Two of these cap the ends of a servo motor's stator and carry the coil ends. Angles start at one tooth; millimetres.
- Stack: twelve teeth 4.5 wide, bore 40.5, slot floors 28.2 from the axis beside the teeth. The teeth widen into tips, which leave slot mouths 2 wide and end 21.4 from the axis, measured along the middle of a mouth. Slot liners, which also lie behind the tips, stand out by 2.
- Holes of 1.6 in the stack at radius 29.3, at 90°, 150°, 240° and 300°.
- Coils: wound under tension, from radius 22.1 to 28, building up 2.7 at the inner end and 4.3 at the outer.
- At one end a ring board, 59.2 across, rests 8.5 above the stack and is located at radius 28.9, at 90°, 210° and 300°, by notches 3 wide. At the other end the housing has a slot 3.2 wide for the 210° place, from 9 to 12 off the stack.
- A 40 mm bearing passes through. The housing is 61 inside at the slot's end; at the board's end it is 63, and 60 from 3.5 above the stack.
- 145 °C, where the winding's thermistor trips; 230 V; 40,000 a year.

One moulding serves both ends, which halves the tooling. PPS-GF40 bears the heat and the pull of the wire, and flows into thin cheeks.

A rim joins twelve saddles, each 4.3 mm wide and 2.5 mm high, with rounded edges so that the wire bends without harm. The saddle is narrower than the tooth, so the liner beside it stays free. Inner cheeks rise 5.8 mm and outer ones 8.5 mm. Both stand above the coil, and the outer ones seat the board.

Three tabs, 2.6 mm wide and unevenly spaced, let the board go on only one way; at the other end the tab at 210° keys the stator in its housing. Four 1.4 mm pegs enter the stack with room for moulding scatter. The rim is 60.3 mm outside and only 2.5 mm high, so it ends below the narrow part of the housing; the outer cheeks are 59.2 mm across. The bore is 40.7. The gate lies on a flat sunk 0.5 mm into the rim, so its stub cannot touch the housing.

The model, in build123d:

```python
"""Tooth insulator. Caps one end of the stack: a rim, a saddle between two cheeks on each tooth, pegs into the stack, and three unevenly spaced tabs.
At one end of the stack the tabs locate the board; at the other end one of them keys the stator to the housing.
Z = 0 lies on the stack. X points to the gate's flat, behind the tooth where the brief's angles start.
peg_angles and tab_angles start 75 degrees before X: less gate_angle, they are the brief's."""

import math
from build123d import *

clock_angle = 255  # the housing's slot, counted like peg_angles; the insulator at that end is turned over, so its tab is at 180 less this
teeth = 12
tooth_pitch = 360 / teeth
tooth_w = 4.5
tip_r = 21.4
yoke_y = 28.2
peg_r = 29.3
peg_d = 1.4
peg_h = 2.4
peg_angles = (15, 165, 225, 315)
saddle_h, saddle_corner, liner_play = 2.5, 0.7, 0.05
coil_from = 22.1
insulator_d, insulator_bore, mould_draft = 60.3, 40.7, 0.6
gate_angle, gate_sink = 75, 0.5  # a flat on the insulator's rim, behind a tooth, keeps the gate's vestige off the housing
inner_cheek_w, inner_cheek_h, outer_cheek_w, outer_cheek_h = 8, 5.8, 9.5, 8.5
tab_w, tab_t, tab_h, tab_r, tab_angles = 2.6, 1, 3, 28.9, (15, 165, 180 - clock_angle)
board_d = 59.2
HANGING = (Align.CENTER, Align.CENTER, Align.MAX)


def tan(degrees):
    return math.tan(math.radians(degrees))


def polar(r, degrees):
    return (r * math.cos(math.radians(degrees)), r * math.sin(math.radians(degrees)))


def mirrored(points):
    """A half outline and its mirror image about Y."""
    return [*points, *((-x, y) for x, y in points[::-1] if x)]


wide, floor = tooth_w - 2 * liner_play, yoke_y + liner_play
with BuildPart() as tooth:
    with BuildSketch(Plane.XZ.offset(-tip_r)) as saddle:
        Rectangle(wide - 2 * liner_play, saddle_h, align=(Align.CENTER, Align.MIN))
        fillet(saddle.vertices().group_by(Axis.Y)[-1], saddle_corner - 0.2)
    extrude(amount=tip_r - tab_r)
    with BuildSketch():
        Rectangle(wide, coil_from, align=(Align.CENTER, Align.MIN))
        Polygon(*mirrored([(inner_cheek_w / 2, 0), *((x, (tip_r - liner_play) / polar(1, tooth_pitch / 2)[0] - x * tan(tooth_pitch / 2)) for x in (inner_cheek_w / 2, 0))]), align=None)
        Circle(insulator_bore / 2, mode=Mode.SUBTRACT)
    extrude(amount=inner_cheek_h, taper=mould_draft)
    with BuildSketch():
        Circle(board_d / 2)
        with Locations((0, floor)):
            Rectangle(outer_cheek_w, saddle_h, align=(Align.CENTER, Align.MIN), mode=Mode.INTERSECT)
    extrude(amount=outer_cheek_h, taper=mould_draft)
with BuildPart() as insulator:
    with BuildSketch():
        Circle(insulator_d / 2)
        RegularPolygon(floor, teeth, major_radius=False, rotation=tooth_pitch / 2, mode=Mode.SUBTRACT)
        with Locations((insulator_d / 2, 0)):
            Rectangle(2 * gate_sink, insulator_d, mode=Mode.SUBTRACT)
    extrude(amount=saddle_h)
    with PolarLocations(0, teeth):
        add(tooth.part)
    with BuildSketch(Plane.XY.offset(outer_cheek_h)):
        for angle in tab_angles:
            with PolarLocations(tab_r, 1, angle - gate_angle):
                RectangleRounded(tab_t, tab_w, 0.4)
    extrude(amount=tab_h, taper=mould_draft)
    with Locations(*[polar(peg_r, angle - gate_angle) for angle in peg_angles]):
        Cylinder(peg_d / 2, peg_h, align=HANGING)
    ends = insulator.edges().group_by(Axis.Z)
    chamfer(ends[0] + ends[-1], 0.3)

result = insulator.part
```
